Under a camera drone's body, this part guides two 0.885 kg batteries and carries their plugs; 10,000 are needed a year. Measure x from the centre plane, y forward from the batteries' rear ends and z from the body's flat underside: six M3 screws enter the body at (±30, 42), (±30, 100.25) and (±42, 173), and each battery slides forward to y = 134 on a 2.5 mm plate at x = 10 to 12.5, z = -90.7 to -3.3, with its 80 mm high body reaching x = 62, but only x = 50 from y = 112 on. It must also hold 13 x 30 mm plugs centred at x = ±19.5, z = -47, a latch unit at the rear on two M3 screws at z = -25 and -69, a lower deck at z = -91 on four 2.9 mm tapping screws at (0, 21), (0, 81) and (±42, 152), with a 6 mm hole for its leads at (0, 123), and a camera frame at (±58, 175), z = -35, while landings double all weights between -20 and 45 °C.

Thin, deep walls, guides and screw posts in one piece suit injection moulding, and PA6-GF30 keeps them stiff in the heat.

- A hollow spine, 16.4 mm wide at the top, fits between the two battery plates. At the front it opens into a 122 mm wide box whose rear wall holds the plugs, with room for their leads.
- The walls are 1.6 mm thick. They have only 0.6° of draft, so over 88 mm each side leans 0.9 mm away from its battery.
- Rails 3.5 mm deep guide the plates' upper edges with 0.3 mm of play on each side. The lower deck has to guide the lower edges.
- The 3 mm top plate spreads the load to six countersunk screws and has six windows.
- Two posts reach down to the camera frame, and a thickened rear end takes the latch's inserts.
- One slide in the mould forms the plug windows and the latch seat.

The part in build123d (millimetres):

```python
"""Battery bay. Here the batteries' rear ends lie at y = -87, and the body's flat underside at z = 248."""

import functools
import math
from build123d import *

DRAFT = 1
WALL, COVE = 2, 0.9  # the last: radius of a moulding's inside corners
BOND = 0.1  # play of a glued seat
CLEAR = {2: 2.4, 2.2: 2.6, 2.5: 2.9, 2.9: 3.3, 3: 3.4, 4: 4.5}
PILOT = {2.2: 1.8, 2.9: 2.4}
SIDES = (1, -1)
HULL_Z = 248
FLANK_Y = 21
BEAM_PITCH = 15.5
BAY_SCREWS = [(s * x, y) for x, y in ((30, -45), (30, FLANK_Y - BEAM_PITCH / 2), (42, 86)) for s in SIDES]
BELLY_WAY = (0, 36, 6)
PACK_X, PACK_Y, PACK_Z = 10, -87, 201
PACK_LID_T = 2.5
PLUG_W, PLUG_H, PLUG_X = 13, 30, 3
DECK_Z, BAY_LOW = 245, 157
SPINE_X, BOX_X, BOX_Y, BAY_WALL, BAY_DRAFT = 8.2, 61, (52, 78), 1.6, 0.6
CHEEK_X, CHEEK_Y = (57.2, 60.4), 27
RAIL_PLAY, RAIL_H = 0.3, 3.5
CATCH_SEAT = PACK_Y + 1.8
CATCH_SCREW_Y = 22
CATCH_ROOM = 6.2
BELLY_DECK_SCREWS = [(0, -66), (0, -6), (42, 65), (-42, 65)]
FRAME_Z = 208
FRAME_T = 5
FRAME_POSTS = [(s * 58, 88) for s in SIDES]


def tan(degrees):
    return math.tan(math.radians(degrees))


FRONT = Plane((0, 0, 0), (1, 0, 0), (0, -1, 0))  # draws in x and z; its normal points to the tail


def both(half):
    """The whole of an outline from its right half."""
    return [*half, *((-c[0], *c[1:]) for c in reversed(half) if c[0])]


def oblong(x0, x1, y0, y1, radius=0):
    return [(x0, y0, radius), (x1, y0, radius), (x1, y1, radius), (x0, y1, radius)]


def flipped(corners, side):
    return [(side * c[0], *c[1:]) for c in corners]


def turns(corners):
    """Each corner as a point, with the directions into and out of it and the angle between them."""
    points = [Vector(c[0], c[1]) for c in corners]
    ways = [(q - p).normalized() for p, q in zip(points, points[1:] + points[:1])]
    return [(p, a, b, math.atan2(a.cross(b).Z, a.dot(b))) for p, a, b in zip(points, ways[-1:] + ways, ways)]


def drawn_in(corners, inset):
    """The corners (x, y, radius) of an outline that lies so far inside another."""
    inset *= math.copysign(1, sum(bend for *_, bend in turns(corners)))
    moved = [(p + Vector(-a.Y - b.Y, a.X + b.X) * (inset / (1 + a.dot(b))), bend) for p, a, b, bend in turns(corners)]
    return [(p.X, p.Y, max(c[2] - inset * math.copysign(1, bend), 0.15) if c[2:] and c[2] else 0) for c, (p, bend) in zip(corners, moved)]


def sketch(corners, inset=0, on=Plane.XY):
    """A face through corners (x, y) or (x, y, radius), drawn in by inset all round."""
    rounds = []
    for (x, y, radius), (_, a, b, bend) in zip(drawn_in(corners, inset), turns(corners)):
        p, reach = Vector(x, y), radius * math.tan(abs(bend) / 2)
        rounds.append((p - a * reach, p + (b - a).normalized() * (radius / math.cos(bend / 2) - radius), p + b * reach) if radius else (p,))
    edges = []
    for here, after in zip(rounds, rounds[1:] + rounds[:1]):
        if len(here) > 1:
            edges.append(Edge.make_three_point_arc(*here))
        edges.append(Edge.make_line(here[-1], after[0]))
    return Face(Wire([edge.transform_shape(on.reverse_transform) for edge in edges]))


def layers(corners, levels, on=Plane.XY, mode=Mode.ADD):
    """An outline carried through levels (height, inset)."""
    return loft([sketch(corners, inset, on.offset(z)) for z, inset in levels], ruled=True, mode=mode)


def pad(corners, z0, z1, draft=DRAFT, on=Plane.XY, mode=Mode.ADD):
    """An extrusion that is true to its outline at z0 and narrows toward z1."""
    if not draft:
        return extrude(sketch(corners, 0, on.offset(z0)), z1 - z0, dir=on.z_dir, mode=mode)
    return layers(corners, [(z0, 0), (z1, abs(z1 - z0) * tan(draft))], on, mode)


def turned(profile, at=(0, 0), on=Plane.XY, mode=Mode.ADD):
    """A profile (radius, height) revolved about the plane's normal."""
    centre = on.from_local_coords((*at, 0))
    return revolve(sketch(profile, 0, Plane(centre, on.x_dir, -on.y_dir)), Axis(centre, on.z_dir), mode=mode)


def boss(at, d, z0, z1, draft=DRAFT, on=Plane.XY, mode=Mode.ADD):
    return turned([(0, z0), (d / 2, z0), (d / 2 - abs(z1 - z0) * tan(draft), z1), (0, z1)], at, on, mode)


def rounded_pad(corners, z0, z1, draft=DRAFT, on=Plane.XY):
    """The shape of a pad whose end at z1 is rounded all round."""
    with BuildPart(mode=Mode.PRIVATE) as shape:
        pad(corners, z0, z1, draft, on)
        fillet(shape.faces().sort_by(Axis(on.origin, on.z_dir * (z1 - z0)))[-1].edges(), COVE)
    return shape.part


pocket = functools.partial(pad, mode=Mode.SUBTRACT)
bore = functools.partial(boss, mode=Mode.SUBTRACT)
block = functools.partial(pad, draft=0)
hole = functools.partial(boss, draft=0, mode=Mode.SUBTRACT)
window = functools.partial(pad, draft=0, mode=Mode.SUBTRACT)
BAY_PLAN = both([(SPINE_X, PACK_Y + 2, 3), (SPINE_X, BOX_Y[0], 1.5), (BOX_X, BOX_Y[0], 3), (BOX_X, BOX_Y[1], 6)])
DECK_PLAN = both([(36, PACK_Y, 4), (BOX_X + 0.3, -60, 8), (BOX_X + 0.3, 72, 4), (63.5, 80, 4), (63.5, 94, 4)])
RAIL_IN, RAIL_OUT = PACK_X - RAIL_PLAY, PACK_X + PACK_LID_T + RAIL_PLAY
CATCH_SCREWS = [(0, PACK_Z + s * CATCH_SCREW_Y) for s in SIDES]


def plug_window(side):
    return flipped(oblong(PACK_X + PLUG_X - BOND / 2, PACK_X + PLUG_X + PLUG_W + BOND / 2, PACK_Z - (PLUG_H + BOND) / 2, PACK_Z + (PLUG_H + BOND) / 2), side)


(inner, outer), back, blank = CHEEK_X, BOX_Y[0], drawn_in(DECK_PLAN, -3)
cheek = [(inner, CHEEK_Y), (outer, CHEEK_Y), (outer, back + 3), (inner - 4, back + 3), (inner - 4, back), (inner, back, 1.5)]
with BuildPart() as bay:
    pad(BAY_PLAN, DECK_Z, BAY_LOW, BAY_DRAFT)
    for s in SIDES:
        pad(flipped(cheek, s), DECK_Z, BAY_LOW, BAY_DRAFT)  # cheeks round the batteries' stepped ends
    for at in FRAME_POSTS:
        boss(at, 8, DECK_Z, FRAME_Z + FRAME_T)
    block(blank, DECK_Z, HULL_Z)
    underside = bay.faces().filter_by(Plane.XY).sort_by(Axis.Z)[-2]
    fillet([edge for wire in underside.inner_wires() for edge in wire.edges()], COVE)
    add(block(blank, HULL_Z, DECK_Z - COVE, mode=Mode.PRIVATE) - pad(DECK_PLAN, HULL_Z, DECK_Z - COVE, mode=Mode.PRIVATE), mode=Mode.SUBTRACT)
    for s in SIDES:
        pad(flipped(oblong(SPINE_X - 1, RAIL_IN, PACK_Y + 5, BOX_Y[0] + 1), s), DECK_Z, DECK_Z - RAIL_H)
        pad(flipped(oblong(RAIL_OUT, RAIL_OUT + 1.8, PACK_Y + 1, BOX_Y[0] + 1), s), DECK_Z, DECK_Z - RAIL_H)
    add(rounded_pad([(x, y, max(r, 2)) for x, y, r in drawn_in(BAY_PLAN, BAY_WALL)], HULL_Z, BAY_LOW + WALL, BAY_DRAFT), mode=Mode.SUBTRACT)
    for s in SIDES:
        for rear, front, out in ((-79, -52, 34), (-38, 5, 53), (19, 47, 53)):
            pocket(flipped(oblong(18, out, rear, front, 4), s), HULL_Z, DECK_Z)
    for at in FRAME_POSTS:
        bore(at, 4.4, HULL_Z, FRAME_Z + FRAME_T + 11)
        hole(at, PILOT[2.9], FRAME_Z + FRAME_T, FRAME_Z + FRAME_T + 9)
    for at in BELLY_DECK_SCREWS:
        boss(at, 6.2, BAY_LOW + 1, BAY_LOW + 9)
        hole(at, PILOT[2.9], BAY_LOW, BAY_LOW + 9)
    for at in BAY_SCREWS:
        turned([(0, DECK_Z), (3.4, DECK_Z), (CLEAR[3] / 2, DECK_Z + 1.7), (CLEAR[3] / 2, HULL_Z), (0, HULL_Z)], at, mode=Mode.SUBTRACT)
    hole(BELLY_WAY[:2], BELLY_WAY[2], BAY_LOW, BAY_LOW + WALL)
    loft([sketch(oblong(-half, half, CATCH_SEAT, PACK_Y + 3.4), 0, Plane.XY.offset(z)) for z, half in ((PACK_Z - CATCH_SCREW_Y - 6, 5.4), (DECK_Z, 6.2))], ruled=True)
    for at in CATCH_SCREWS:
        boss(at, 8.4, -CATCH_SEAT, CATCH_ROOM - CATCH_SEAT, on=FRONT)
        hole(at, 4, -CATCH_SEAT - 0.6, CATCH_ROOM - CATCH_SEAT, on=FRONT)
    for s in SIDES:
        window(plug_window(s), -BOX_Y[0] + 1, -BOX_Y[0] - 4, on=FRONT)

result = bay.part
```
